Hold a motor and a rotor shaft in mesh inside the pod of a toy quadcopter. From the rotor's axis, with x toward the fuselage and z from the arm's plane: the 4 mm shaft turns in two 4 x 8 x 3 mm ball bearings, between a gear hub whose lower face is at z 12.3, on a 0.3 mm washer, and a clip and washer whose top is at z -11.2. The motor stands at x 17.6, 20.4 mm across and 15.4 mm over its flats, with a 6.1 mm boss, two M2 holes 12 mm apart and its face at z 10.5; the gear wheel turns just above, from z 14.2. The pod offers two 2 mm screw bosses at x 13.5, y ±13, ending at z 9, a clamped seat 1.4 mm high above z -11 round a screw at x -18.2, and a 2 mm screw from below at x 33, whose seat ends at z -11. The part goes in from below, through an opening drawn round two circles: 20.1 mm in radius at x 0 and 10.4 mm at x 26. A two-pole lead socket, 5.9 x 3.5 mm with a latch shroud 5.2 mm wide that reaches 4.6 mm from its middle, also needs a home. Lift is 2.6 N, torque 45 mN m; the motor may reach 100 °C. Yearly need: 240,000.

The gears' centre distance matters most, so one moulding holds motor and bearings, and no joint lies between them. PBT with 30% glass keeps its size in damp air and creeps little at 100 °C.

The bearings go to the two ends of a tower, with their outer faces at z 12 and -11. That uses nearly all the room and sets them 20 mm apart on centres. Their seats are 7.96 mm, a light press.

The motor hangs from a 1.5 mm plate, located by its boss. Below the plate the wall round it is cut away over both flats, so air can reach the can.

Two ears take the pod's screws. A thin slotted foot at x -18.2 is trapped in the clamped seat, and a boss at x 33 takes the screw from below with a 1.7 mm pilot, because a tighter one would crack glass-filled plastic. Beside the tower a slit holder grips the lead socket, so the motor unplugs. The parting line steps, and the mould needs no slide. Over the foot the upper half forms the tower's side from z -5 to -9.6. There the side widens downward by 0.6°, to a radius of 5.45 mm; if it narrowed, as it does round the rest of the tower, it would leave an undercut of 0.05 mm.

CAD program (FreeCAD, mm):

```python
"""Drive carrier. One moulding holds the motor and both bearings, and so fixes the gears' centres"""

import math
import FreeCAD as App
import Part
from FreeCAD import Vector

THIN = 1
DRAFT = 0.75
SHUT_OFF = 3.5
CLEAR = 2.3
BOSS = 4.4
HARD_PILOT = 1.7  # wider for a 2 mm screw in polycarbonate and glass-filled PBT, whose bosses would crack
POD_SEAM = -11
POD_ROOM = (20.1, 0, 10.4, 26)  # the opening underneath: radius and centre of its two ends
COLUMN_X = -18.2
CUP_SCREW_X = 33
MODULE = 0.4
PINION_TEETH = 11
GEAR_TEETH = 77
CENTRES = MODULE * (PINION_TEETH + GEAR_TEETH) / 2
MOTOR_D = 20.4
MOTOR_FLATS = 15.4
MOTOR_BOSS = 6.1
MOTOR_SCREW_X = 6
MOTOR_FACE = 10.5
CARRIER_TOP, CARRIER_LOW, CARRIER_FOOT, CARRIER_VENT = 12, -5, -9.6, (10.5, 22.9)
CARRIER_REACH = POD_ROOM[0] - 0.8  # the foot ends short of the pod's wall, to leave room for its gate's vestige
CARRIER_SCREW, EAR_LOW, EAR_TOP, HOLDER_TOP = (13.5, 13), 6.6, 9, -2
POD_SOCKET_Y = 8
BEARING_D = 8
BEARING_W = 3
BEARING_SEAT, TOWER_D, TOWER_BORE = 7.96, 10.4, 6.8
NANO_FIT = (5.94, 3.48, 9.1, 15.9, 1.2, 2.5, 2)
NANO_SHROUD = (5.2, 4.6)


def tan(degrees):
    return math.tan(math.radians(degrees))


def block(x0, x1, y0, y1, z0, z1):
    return Part.makeBox(abs(x1 - x0), abs(y1 - y0), abs(z1 - z0), Vector(min(x0, x1), min(y0, y1), min(z0, z1)))


def peg(d, z0, z1, at=(0, 0), draft=DRAFT):
    """A round boss or core pin, d across at z0, that narrows toward z1."""
    base, way, high = Vector(*at, z0), Vector(0, 0, z1 - z0), abs(z1 - z0)
    return Part.makeCone(d / 2, d / 2 - high * tan(draft), high, base, way) if draft else Part.makeCylinder(d / 2, high, base, way)


def hole(d, z0, z1, at=(0, 0)):
    return peg(d, z0, z1, at, 0)


def inset(points, by):
    """An anticlockwise polygon with every side moved inward."""
    corners, out = [Vector(*p, 0) for p in points], []
    for a, b, c in zip(corners[-1:] + corners, corners, corners[1:] + corners[:1]):
        n, m = (Vector(-v.y, v.x, 0).normalize() for v in (b - a, c - b))
        moved = b + (n + m) * (by / (1 + n.dot(m)))
        out.append((moved.x, moved.y))
    return out


def slab(points, z0, z1, draft=DRAFT):
    """A prism with this anticlockwise outline at z0, that narrows toward z1."""
    ends = ((points, z0), (inset(points, abs(z1 - z0) * tan(draft)), z1))
    return Part.makeLoft([Part.makePolygon([Vector(*p, z) for p in outline + outline[:1]]) for outline, z in ends], True, True)


def pad(x0, x1, y0, y1, z0, z1, draft=DRAFT):
    (x0, x1), (y0, y1) = sorted((x0, x1)), sorted((y0, y1))
    return slab([(x0, y0), (x1, y0), (x1, y1), (x0, y1)], z0, z1, draft)


def oval(start, end, w, z0, z1):
    """A straight prism, w wide, with round ends about two points."""
    a, b = Vector(*start, z0), Vector(*end, z0)
    along = (b - a).normalize() * (w / 2)
    side = Vector(-along.y, along.x, 0)
    outline = [Part.LineSegment(a - side, b - side), Part.Arc(b - side, b + along, b + side),
               Part.LineSegment(b + side, a + side), Part.Arc(a + side, a - along, a - side)]
    return Part.Face(Part.Wire([piece.toShape() for piece in outline])).extrude(Vector(0, 0, z1 - z0))


def can(more, z0, z1, draft=0.0):
    """The motor's outline, grown by more at z0."""
    flats = pad(0, 40, -MOTOR_FLATS / 2 - more, MOTOR_FLATS / 2 + more, z0, z1, draft)
    return peg(MOTOR_D + 2 * more, z0, z1, (CENTRES, 0), draft).common(flats)


def carrier_vent():
    """Cuts away the wall over both flats of the motor, so that air reaches the can."""
    return pad(*CARRIER_VENT, -40, 40, CARRIER_LOW, EAR_LOW, SHUT_OFF)


def pod_socket_outline(more, z0, z1, draft=0.0):
    """Body and latch shroud of the motor's socket, grown by more at z0."""
    (length, width, *_), (w, out) = NANO_FIT, NANO_SHROUD
    x, y, u, v = (size + more for size in (length / 2, width / 2, w / 2, out))
    return slab([(x, y), (-x, y), (-x, -y), (-u, -y), (-u, -v), (u, -v), (u, -y), (x, -y)], z0, z1, draft)


x, y = CARRIER_SCREW
holder = App.Placement(Vector(0, POD_SOCKET_Y, 0), App.Rotation(Vector(0, 0, 1), 180)).toMatrix()

carrier = can(1.35, CARRIER_LOW, CARRIER_TOP, 0.8)
carrier = carrier.cut(carrier_vent())
carrier = carrier.fuse([peg(TOWER_D + 0.4, CARRIER_LOW, z, draft=draft) for z, draft in ((CARRIER_TOP, 0.8), (POD_SEAM, 0.6))])
carrier = carrier.fuse(pad(3, 8, -1, 1, CARRIER_LOW, CARRIER_TOP, 0.8))
carrier = carrier.fuse(oval((x, -y), (x, y), BOSS, EAR_LOW, EAR_TOP))  # ears
carrier = carrier.fuse([peg(BOSS + 0.2, CARRIER_LOW, z, (CUP_SCREW_X, 0)) for z in (POD_SEAM, HOLDER_TOP)])
carrier = carrier.fuse(pad(CENTRES + MOTOR_D / 2 + 0.5, CUP_SCREW_X, -2, 2, CARRIER_LOW, HOLDER_TOP))
# the foot is trapped in the pod's clamped seat
carrier = carrier.fuse(block(-30, -3, -3.2, 3.2, POD_SEAM, CARRIER_FOOT).common(hole(2 * CARRIER_REACH, POD_SEAM, 0)))
carrier = carrier.fuse(pad(-15.5, -4, -0.6, 0.6, CARRIER_FOOT - 0.5, CARRIER_LOW - 1))
# over the foot the upper mould half forms the tower's side, so there it widens downward; its edges lean where the halves shut on each other
carrier = carrier.fuse(peg(TOWER_D + 0.4, CARRIER_LOW, CARRIER_FOOT, draft=-0.6).common(pad(-10, 0, -3.2, 3.2, CARRIER_FOOT, CARRIER_LOW, -SHUT_OFF)))
# a holder for the motor's socket, slit for its leads
carrier = carrier.fuse([pod_socket_outline(THIN, CARRIER_LOW, HOLDER_TOP, DRAFT).transformed(holder), pad(-3, 3, 4.2, POD_SOCKET_Y, CARRIER_LOW, HOLDER_TOP)])
carrier = carrier.cut([pod_socket_outline(-0.03, CARRIER_LOW, HOLDER_TOP).transformed(holder), pad(-0.8, 0.8, POD_SOCKET_Y, 20, HOLDER_TOP, CARRIER_LOW)])
carrier = carrier.cut(can(0.25, CARRIER_LOW, MOTOR_FACE, 0.6))
carrier = carrier.cut([peg(TOWER_BORE, CARRIER_TOP, POD_SEAM, draft=0.8), hole(BEARING_SEAT, CARRIER_TOP, CARRIER_TOP - BEARING_W), hole(BEARING_SEAT, POD_SEAM, POD_SEAM + BEARING_W)])
carrier = carrier.cut([peg(BEARING_D + 0.6, z, z + way * 0.3, draft=45) for z, way in ((CARRIER_TOP, -1), (POD_SEAM, 1))])
carrier = carrier.cut(hole(MOTOR_BOSS + 0.05, 0, CARRIER_TOP, (CENTRES, 0)))
carrier = carrier.cut([hole(2.2, 0, CARRIER_TOP, (CENTRES + s * MOTOR_SCREW_X, 0)) for s in (-1, 1)])
carrier = carrier.cut([hole(CLEAR, EAR_LOW, EAR_TOP, (x, s * y)) for s in (-1, 1)])
carrier = carrier.cut([hole(HARD_PILOT, POD_SEAM, 0, (CUP_SCREW_X, 0)), oval((COLUMN_X - 4, 0), (COLUMN_X, 0), 2.2, POD_SEAM, CARRIER_FOOT)])

result = carrier.removeSplitter()
Part.show(result)
```
